Design the removable roof of a field robot's equipment bay, ten a year, for rain and mud. The bay is 378 mm wide outside and runs 440 mm fore and aft of its middle, from which all positions here are measured; between its top edge and the roof goes a foam gasket, which seals when squeezed to 7 mm. M6 threads in both sides lie 20 mm below that edge, at 310 mm forward, 40 and 390 mm rearward. From 368 mm forward, two arm plates lie flat against the bay's sides and rise above its edge, 378 mm apart. The roof carries a light antenna mast on four M6 bolts, on a 120 mm square centred 75 mm forward, and two 22 mm stop buttons: 300 mm forward and 80 left, 390 mm rearward and 100 right.

A lid that sheds water and is screwed from the sides wants turned-down edges, so I fold it from one 3 mm sheet. 5052-H32 bends at a 4 mm inside radius without cracking.

The skirts stand 379 mm apart inside and are 42 mm deep, so they overlap the bay's sides by 32 mm and take the six side screws through 7.5 mm holes. At 378 mm, the bay's own width, they would have no play, and a roof folded half a millimetre narrow wouldn't go on. The extra millimetre lets it on, and the screws then draw in the half millimetre on each side. The 4 mm bend stays above the side plates' edges, since the gasket holds the sheet 7 mm off them.

The arm plates would foul the skirts, so these stop 362 mm forward, 6 mm short. From there the flat sheet runs on between the arms, 376 mm wide, to 455 mm forward, and drips clear of the bay's front. A small slot on each side relieves the bend where skirt and flat part.

The mast's bolts get 6.6 mm holes and the buttons 22.4 mm.

The model, in build123d:

```python
"""Roof. Built on its back: x runs rearward, z down."""

from build123d import *

BODY_W = 378
BODY_L = 880
ROOF_Z, ROOF_T, ROOF_R, ROOF_SKIRT, ROOF_FRONT, ROOF_SCREWS, ROOF_SCREW_Z = 1100, 3, 4, 42, -362, (-310, 40, 390), 1070
ROOF_PLAY = 1  # the skirts stand this much further apart than the bay is wide
VISOR_FRONT, VISOR_W = -455, 376  # the roof runs on past the bulkhead, between the arm's sides
MAST_Y = -75
MAST_FOOT_HOLES = 120
STOP_BUTTONS = [(80, -300), (-100, 390)]
CLEAR = {3: 3.4, 4: 4.5, 5: 5.5, 6: 6.6, 8: 9, 10: 11}
Y = Vector(0, 1, 0)
Z = Vector(0, 0, 1)
BASE = (Align.CENTER, Align.CENTER, Align.MIN)


def corners_of(w, h=None, centre=(0, 0)):
    return [(centre[0] + i * w / 2, centre[1] + j * (h or w) / 2) for i in (-1, 1) for j in (-1, 1)]


def outline(*points):
    """A flat outline; a third number rounds that corner."""
    with BuildSketch() as sketch:
        add(Face(Wire.make_polygon([p[:2] for p in points])))
        for p in points:
            if len(p) > 2:
                fillet(sketch.vertices().sort_by_distance((*p[:2], 0))[0], p[2])
    return sketch.sketch


def drill(d, depth, way, points):
    with Locations(*[Plane(p, z_dir=way).location for p in points]):
        Cylinder(d / 2, depth, align=BASE, mode=Mode.SUBTRACT)


def channel(width, height, t, r):
    """The section of a folded channel that lies on its back."""
    w = width / 2
    return outline((-w, height), (-w, 0, r + t), (w, 0, r + t), (w, height), (w - t, height), (w - t, t, r), (t - w, t, r), (t - w, height))


with BuildPart() as roof:
    extrude(Plane.YZ.offset(ROOF_FRONT) * channel(BODY_W + ROOF_PLAY + 2 * ROOF_T, ROOF_SKIRT, ROOF_T, ROOF_R), amount=BODY_L / 2 - ROOF_FRONT)
    extrude(outline((ROOF_FRONT, -VISOR_W / 2), (ROOF_FRONT, VISOR_W / 2), (VISOR_FRONT, VISOR_W / 2, 15), (VISOR_FRONT, -VISOR_W / 2, 15)), amount=ROOF_T)
    with BuildSketch(), Locations(*[(ROOF_FRONT - ROOF_T / 2, side * VISOR_W / 2) for side in (-1, 1)]):  # bend reliefs
        SlotOverall(9, ROOF_T, rotation=90)
    extrude(amount=ROOF_T, mode=Mode.SUBTRACT)
    drill(7.5, 2 * BODY_W, Y, [(y, -BODY_W, ROOF_Z - ROOF_SCREW_Z) for y in ROOF_SCREWS])
    drill(CLEAR[6], ROOF_T, Z, [(*p, 0) for p in corners_of(MAST_FOOT_HOLES, centre=(MAST_Y, 0))])
    drill(22.4, ROOF_T, Z, [(y, x, 0) for x, y in STOP_BUTTONS])

result = roof.part
```
